- Upright guide for a hand-cranked lift carriage.
- A recirculating ball bushing for a 40 mm h6 shaft runs on it, in a block 91 mm long. The balls roll directly on the post.
- Travel: 738 mm.
- Each end stands in a split clamp of 40 mm bore, 68 mm long, and reaches its full depth.
- Worst load: a tipping moment of 29 N m from the carriage, anywhere along the travel.
- The bushing, with its lip seals, is pushed on over the end.
- Dry workshop air, some chips.
- Four a year.

Length comes first: two clamps of 68 mm, 738 mm of travel and the 91 mm block add up to 965 mm. I cut 1,000 mm, which leaves 35 mm to share between the two ends of travel.

Balls that roll on soft steel would soon wear tracks into it, so the post is hardened and ground shafting, bought to h6. Turning and grinding our own would add work and gain nothing.

At 40 mm the bending stress is small: 29,000 N mm / 6,283 mm³ = 4.6 MPa.

The hard skin is also the reason for leaving the post plain. It needs no thread, flat or cross hole, since the split clamps grip it anywhere. A saw would only lose its teeth on that skin, so the shop cuts the post to length with an abrasive wheel and grinds a 1 mm chamfer on both ends, which leads it into the bushing without cutting the seals. Oil protects the surface.

The model, in CadQuery:

```python
"""Post."""

import cadquery as cq

POST_D, POST_LEN = 40, 1000

result = cq.Workplane("XY").circle(POST_D / 2).extrude(POST_LEN).faces("<Z or >Z").chamfer(1)
```
